An electric actuator raises the nose of a floor scraper by pushing down. This part takes its upper end.

- Datum: the centre of the actuator's upper pin, a 10 mm shoulder screw lying across the machine.
- The actuator's fork has a slot 6.8 wide, with its floor 15 mm from the pin. It swings a few degrees.
- Above: the underside of a steel arch, 86 mm over the pin; its front edge is 30 mm ahead of the pin.
- Behind: a steel web across the arch, its face 21 mm behind the pin and its lower edge 30 mm above it.
- Load: 6,000 N upward.
- Vibration at 50 Hz; 120 a year.

6,000 N has to go from a 10 mm pin into the arch with no side load, so one plate in the middle of the fork does it.

1. Laser-cut S235, 6 mm thick: 0.4 mm of play on each side in the slot. The pin presses with 6,000 / (10 x 6) = 100 MPa.
2. The end round the pin has a radius of 13 mm, 2 mm short of the slot's floor, so the fork can swing. The push goes straight up into the plate, which is at least 26 x 6 mm there: 38 MPa.
3. From there the plate widens upward to 45 mm under the arch. Its rear edge lies against the web for 56 mm. Welded along both, it is held against tipping forward or back.
4. The hole is reamed to 10.1 mm, because a loose pin would hammer in the vibration.

The part in CadQuery (millimetres):

```python
"""Actuator lug. The origin is on the floor under the drive axle, midway across the machine; x runs forward and z up.
The centre of the actuator's upper pin is at x = 258, y = 0, z = 428."""

import cadquery as cq

ARCH_T = 6
ARCH_TOP = 520
ARCH_FRONT_X = 288
WEB_X, WEB_T, WEB_BOTTOM = 227, 10, 458
LUG_PIN = (258, 428)
TAB_T = 6
TAB_NOSE = 13
CLEVIS_D = 10
CLEVIS_HOLE = CLEVIS_D + 0.1

(x, z), back, top = LUG_PIN, WEB_X + WEB_T, ARCH_TOP - ARCH_T
lug = (
    cq.Workplane("XZ")
    .moveTo(back, top)
    .lineTo(back, WEB_BOTTOM)
    .lineTo(x - TAB_NOSE, z)
    .threePointArc((x, z - TAB_NOSE), (x + TAB_NOSE, z))
    .lineTo(ARCH_FRONT_X - 6, top)
    .close()
    .moveTo(x, z)
    .circle(CLEVIS_HOLE / 2)
    .extrude(TAB_T / 2, both=True)
)

result = lug
```
